When a contact opens, its arc is driven into a stack of seven steel plates. This part holds the stack, and must keep an arc of up to 25 kA from striking the plates' legs. Radii are from the rotor's axis. Offsets are from the radial plane in which the closed contact arm's face lies, positive in the opening direction.

- Plates: 0.8 mm thick, 13.2 mm wide, from radius 20 to 30, at offsets from 0.6 to 13.2 mm in steps of 2.1. Each has two legs, 2.2 mm wide and 5 mm long, pointing at the rotor, 8.8 mm apart.
- Contact arm: 4 mm thick, reaching to radius 23. It swings 29° past the plates, between their legs.
- Pocket in the cassette: 15.8 mm wide, radii 18.6 to 30.2, offsets −1 to 14.8.
- Gas must pass between the plates and leave outwards.

A breaker has six, so plan for 1,200,000 a year.

The arc should meet the plates' middles, never their legs. So the legs are buried in two thick cheeks, with a 6.6 mm channel between them for the arm. That leaves the 4 mm arm 1.3 mm on each side. About 1.1 mm of plastic covers the legs towards the channel, and 1.2 mm covers their ends.

PA6-GF30 V0 suits the place because the arc makes its surface give off gas, which cools the arc.

The plates are pressed in from the outer end. Each slot is 0.06 mm narrower than its leg, which grips the plate and holds the 2.1 mm pitch. Beyond radius 25 the holder is an open box, 13.4 mm wide, so gas flows out through the 1.3 mm gaps between plates.

All slots run towards the rotor, along the mould's pull, so blades on the core form them without slides. Outside, the holder measures 15.4 × 15.4 × 11.2 mm and drops into its pocket with 0.2 mm all round.

The part in CadQuery (millimetres):

```python
"""Chute holder. The plates' legs are pressed into its cheeks, which shield them from the tips and give off gas that cools the arc.

Z is the radius from the rotor's axis. Y is the brief's offset with its sign reversed: the contact opens towards -Y.
"""

import cadquery as cq

BOTH, DRAFT = (-1, 1), 0.5
PLATE_T, PLATE_PITCH, PLATE_COUNT, PLATE_SPAN, PLATE_LEG = 0.8, 2.1, 7, (20, 25, 30), (4.4, 6.6)
PLATES = [-0.6 - i * PLATE_PITCH for i in range(PLATE_COUNT)]
HOLDER_HALF, HOLDER_GAP, HOLDER_SPAN, HOLDER_TOE = 7.7, 3.3, (-14.6, 0.8), 18.8


def block(half, y, z):
    """A block from z[0] down to z[1], narrowing by the draft."""
    return (
        cq.Workplane("XY")
        .center(0, (y[0] + y[1]) / 2)
        .rect(2 * half, y[1] - y[0])
        .extrude(z[0] - z[1], taper=DRAFT)
        .mirror("XY")
        .translate((0, 0, z[0]))
    )


(toe, shoulder, end), (inner, outer) = PLATE_SPAN, PLATE_LEG
stack = (PLATES[-1] - PLATE_T / 2 - 0.1, 2)

opening = cq.Workplane("XY").box(
    2 * (HOLDER_GAP - 0.1),
    PLATES[-1] - HOLDER_SPAN[0],
    toe + 1 - HOLDER_TOE,
    centered=(True, False, False),
).translate((0, HOLDER_SPAN[0], HOLDER_TOE))

slots = (
    cq.Workplane("XY", origin=(0, 0, toe))
    .pushPoints([(s * (inner + outer) / 2, b) for b in PLATES for s in BOTH])
    .rect(outer - inner - 0.06, PLATE_T)
    .extrude(shoulder - toe)
)

result = (
    block(HOLDER_HALF, HOLDER_SPAN, (end, HOLDER_TOE))
    .cut(block(outer + 0.1, stack, (end, shoulder)))
    .cut(block(HOLDER_GAP, stack, (shoulder, HOLDER_TOE)))
    .cut(opening)
    .cut(slots)
)
```
